The underside of a rover's arm bracket is open, so that the circuit board of a joint drive can be reached; it needs a lid against dust and thrown gravel. From the drive's vertical axis, with y toward the rover, the underside has a half-round nose of 26.5 mm radius and straight sides at x = ±26.5, back to a round flange whose face is at y = 39 and which hangs up to 3.5 mm lower. The opening is 48 mm across about the axis. A 12.5 mm cable well at y = 32.5 runs into it. There are M3 threads at (±17, 27). Nothing presses on the lid in use, and four are needed a year.

Round the nose only 2.5 mm of rim is left beside the opening, too little for a screw. The two threads in the rear corners must hold the whole lid, so it has to be stiff enough to reach 53.5 mm forward from them. I take 2 mm 5052 sheet, laser-cut and left flat.

The outline follows the bracket's nose and sides, so no edge stands out to catch gravel. At the rear it stops at y = 38.7: that is 0.3 mm off the flange, and covers the cable well but for its last 0.05 mm. The two holes are 3.4 mm for M3. The sheet is thinner than the flange's 3.5 mm overhang, which shields its rear edge in the middle. There is no seal, so fine dust can still creep in at the nose.

CAD program (OpenSCAD, mm):

```openscad
// Bracket cover.

$fn = 96;

CLEARANCE = 3.4;  // M3
SHEET = 2;
BLOCK_W = 53;
BLOCK_L = 39;
BLOCK_COVER_SCREW_AT = [17, 27];
eps = 0.5;

module block_plan(length) {
    circle(d = BLOCK_W);
    translate([-BLOCK_W / 2, 0])
        square([BLOCK_W, length]);
}

module cover() {
    difference() {
        linear_extrude(SHEET)
            block_plan(BLOCK_L - 0.3);
        for (side = [-1, 1])
            translate([side * BLOCK_COVER_SCREW_AT[0], BLOCK_COVER_SCREW_AT[1], -eps])
                cylinder(d = CLEARANCE, h = SHEET + 2 * eps);
    }
}

cover();
```
